Three of our robot hand's finger joints turn on a shaft that lies between neighbouring fingers, so it must stick out as little as possible. We make three a year.

Two ball bearings with a 4 mm bore carry it. Their outer faces are 17 mm apart and their inner rings measure 5.2 mm outside. An 11.9 mm long hub with a 4 mm bore fills the space between them. The shaft must turn with the hub: an M1.6 set screw presses on it 3.6 mm left of mid-width.

On the left an angle sensor lies directly on the outer face. It is 2.1 mm thick, and its rotor has a D-shaped hole of 4 mm with the flat 1.5 mm from the centre, facing the same way as the set screw. Wires load the joint across the shaft with up to 145 N. The shaft goes in from the right, and there is no room for a clip.

With no clip, a head and the set screw have to hold the shaft. The head is 5 mm across, so it touches only the bearing's 5.2 mm inner ring, and it stands out just 1 mm. The set screw bears on a flat 1.6 mm from the centre and 3 mm long, which also takes the shaft round with the hub.

The journal is 3.99 mm and slides into bearings and hub. The hub supports it nearly from bearing to bearing, so it is loaded mainly in shear: 73 N on 12.5 mm² is 6 MPa.

On the left the shaft runs 2.2 mm past the bearing, through the sensor, with a flat at 1.5 mm for the rotor. Both flats face the same way and are milled in one setting. The rest is turned from 303 stainless, which machines well and needs no coating on the journal. Overall length is 20.2 mm.

The part in build123d (millimetres):

```python
"""Plate shaft."""

from collections import namedtuple
from build123d import *

LEAD_IN = 0.3
GAP, PLATE_T = 6, 2.5  # from the middle plane to a side wall; the wall
OUTER = GAP + PLATE_T
SHAFT_D, SHAFT_FIT = 4, 0.01
JOURNAL_R = (SHAFT_D - SHAFT_FIT) / 2
BEARING_W = 2.5
HEAD_D = 5
HEAD_AF = 5.5
COLLAR_T = 0.8
HEAD_H, STUB_L = {"joint": 1.5, "plate": 1, "long": 2.5, "tip": 3}, {"joint": 2.5, "plate": 0, "long": 4, "tip": 3}  # by the kind of shaft
SHIM_T = 0.2
CLIP_GROOVE = 3.2
CLIP_T = 0.6
CLIP_PLAY = 0.05
SENSOR_FLAT, SET_FLAT, SET_FLAT_L = 1.5, 1.6, 3  # from the shaft's axis; both flats face the same way
WIRE_R = 7
BASE_WIRE_R = 8
PULLEY_W = 3.2
END_PLAY = 0.1
SET_ANGLE = 90
BASE_SET_ANGLE = 150
LINK_T = 4
LINK_X1 = -PULLEY_W / 2
LINK_X = LINK_X1 - LINK_T / 2
SENSOR_T = 2.1
MOUNT_PLAY = 0.1
MOUNT_FLOOR = 1.2  # room for a clip or collar; between the fingers the sensor lies flat on its side plate
TIP_T = 3
CHEEK_OUT = 5.8
TIP_PULLEY_X = TIP_T / 2


def turned(profile, axis):
    """The section to revolve about X or Z, by its (radius, place along the axis)."""
    with BuildSketch(Plane.XZ) as section:
        Polygon(*[(a, r) if axis == Axis.X else (r, a) for r, a in profile], align=None)
    return section.sketch


Wheel = namedtuple("Wheel", "r left right set_x set_angle")
HUB_END, TIP_HUB_END = GAP - END_PLAY / 2, CHEEK_OUT - BEARING_W - END_PLAY / 2
WHEELS = {"Pulley": Wheel(WIRE_R, -HUB_END, HUB_END, LINK_X, SET_ANGLE),
          "Base pulley": Wheel(BASE_WIRE_R, -HUB_END, HUB_END, LINK_X, BASE_SET_ANGLE),
          "Tip pulley": Wheel(WIRE_R, -TIP_HUB_END - TIP_PULLEY_X, TIP_HUB_END - TIP_PULLEY_X, LINK_X1 - TIP_T / 2, SET_ANGLE),
          "Swing pulley": Wheel(WIRE_R, -PULLEY_W / 2, PULLEY_W / 2, LINK_X, SET_ANGLE)}


def sensor_end(outer, floor):
    return -outer - floor - SENSOR_T - MOUNT_PLAY


def shaft_profile(kind, outer, floor):
    """Head, journal and sensor end of a shaft between walls whose outer faces are at +-outer; under a raised sensor it has a clip groove."""
    r, end, top, stub, groove = JOURNAL_R, sensor_end(outer, floor), outer + HEAD_H[kind], STUB_L[kind], -outer - SHIM_T
    clip = [(r, groove - CLIP_T - CLIP_PLAY), (CLIP_GROOVE / 2, groove - CLIP_T - CLIP_PLAY), (CLIP_GROOVE / 2, groove), (r, groove)] if floor else []
    nose = [(r, top), (r, top + stub - LEAD_IN), (r - LEAD_IN, top + stub)] if stub else []
    return [(0, end), (r - LEAD_IN, end), (r, end + LEAD_IN), *clip, (r, outer), (HEAD_D / 2, outer), (HEAD_D / 2, top - LEAD_IN), (HEAD_D / 2 - LEAD_IN, top), *nose, (0, top + stub)]


def swing_shaft_profile():
    """Another kind of shaft, with a collar in place of the head: it goes in from the left, up to the collar."""
    r, end, collar, top = JOURNAL_R, sensor_end(OUTER, MOUNT_FLOOR), -OUTER - COLLAR_T, OUTER + LEAD_IN
    return [(0, end), (r - LEAD_IN, end), (r, end + LEAD_IN), (r, collar), (HEAD_D / 2, collar), (HEAD_D / 2, -OUTER), (r, -OUTER), (r, top - LEAD_IN), (r - LEAD_IN, top), (0, top)]


def shaft_flats(outer, floor, set_x=LINK_X):
    """(from, to, height) of the flats for the sensor and for the set screw."""
    return [(sensor_end(outer, floor), -outer - floor, SENSOR_FLAT), (set_x - SET_FLAT_L / 2, set_x + SET_FLAT_L / 2, SET_FLAT)]


def shaft(profile, flats, hexagon=None):
    with BuildPart() as pin:
        revolve(turned(profile, Axis.X), Axis.X)
        for x0, x1, height in flats:
            with Locations((x0, 0, height)):
                Box(x1 - x0, SHAFT_D, SHAFT_D, align=(Align.MIN, Align.CENTER, Align.MIN), mode=Mode.SUBTRACT)
        if hexagon:
            with BuildSketch(Plane.YZ.offset(hexagon[0])):
                RegularPolygon(HEAD_AF / 2, 6, major_radius=False)
            extrude(amount=hexagon[1] - hexagon[0])
    return pin.part


SHAFTS = {"joint": (shaft_profile("joint", OUTER, MOUNT_FLOOR), shaft_flats(OUTER, MOUNT_FLOOR)),
          **{kind: (shaft_profile(kind, OUTER, 0), shaft_flats(OUTER, 0)) for kind in ("plate", "long")},
          "tip": (shaft_profile("tip", CHEEK_OUT, MOUNT_FLOOR), shaft_flats(CHEEK_OUT, MOUNT_FLOOR, TIP_PULLEY_X + WHEELS["Tip pulley"].set_x)),
          "swing": (swing_shaft_profile(), shaft_flats(OUTER, MOUNT_FLOOR))}

result = shaft(*SHAFTS['plate'])
```
